Return oil shoots up into the hydraulic tank at nearly 4 m/s and would foam. Please design something to calm it to below 0.5 m/s. Up to 222 l/min comes through a 35 mm bore in the tank's floor; its welded seat is 46 mm across. The bore's centre is 32.5 mm from the tank's flat side wall. A cleaning opening in that wall begins 67 mm above the floor, and must stay clear. A 20 mm upright pipe stands beside the port, its centre 70 mm away measured along the wall. Away from the wall there is free length of 230 mm. The part stays under oil for life, and loose scale or paint would reach the pumps. One per tractor, 30 a year.

A hood over the port turns the jet and lets the oil out through a much larger area. At 222 l/min, 0.5 m/s needs at least 7,400 mm2.

I fold a channel from 3 mm S235, 100 mm wide, 60 mm high and 200 mm long. One end stands against the tank's wall, which closes it. The other stays open and gives 94 x 57 mm, or about 5,300 mm2. Five 24 mm holes in each side wall add 4,500 mm2. Together they bring the oil down to about 0.4 m/s on average. The jet strikes the roof and spreads before it slows, so the holes beside the port will run faster than that. Run the first tank at full flow and look for foam before more hoods are welded in.

The 60 mm height stays under the cleaning opening, and the width leaves 10 mm to the upright pipe. Two folds and ten round holes need no tool of their own. The hood is welded to the floor and left bare, since oil protects it and paint could flake. Hot-rolled S235 carries mill scale, which could flake too, so the sheet must be bought pickled and oiled, and the welds brushed clean before the tank is closed and flushed.

The part in OpenSCAD (millimetres):

```openscad
// Diffuser. A hood over the return port, along x from the tank's side: the oil leaves its walls and its open end at 0.4 m/s on average.

$fn = 96;
eps = 0.01;

tank_t = 3;
tank_r = 5;

// length, width and height
length = 200;
width = 100;
height = 60;

// count, pitch and size in each wall
count = 5;
pitch = 36;
d = 24;

// Arch standing on y = 0, with its two top corners rounded
module arch(w, h, r) {
    hull() {
        translate([-w / 2, 0])
            square([w, h - r]);
        for (side = [-1, 1])
            translate([side * (w / 2 - r), h - r])
                circle(r);
    }
}

// Section of bent sheet: t is its thickness and r is the inside radius
module bent(w, h, t, r) {
    difference() {
        arch(w, h, r + t);
        translate([0, -eps])
            arch(w - 2 * t, h - t + eps, r);
    }
}

difference() {
    rotate([90, 0, 90])
        linear_extrude(length)
            bent(width, height, tank_t, tank_r);

    for (i = [0 : count - 1])
        translate([length / 2 + (i - (count - 1) / 2) * pitch, 0, 24])
            rotate([90, 0, 0])
                cylinder(h = width + 2 * eps, d = d, center = true);
}
```
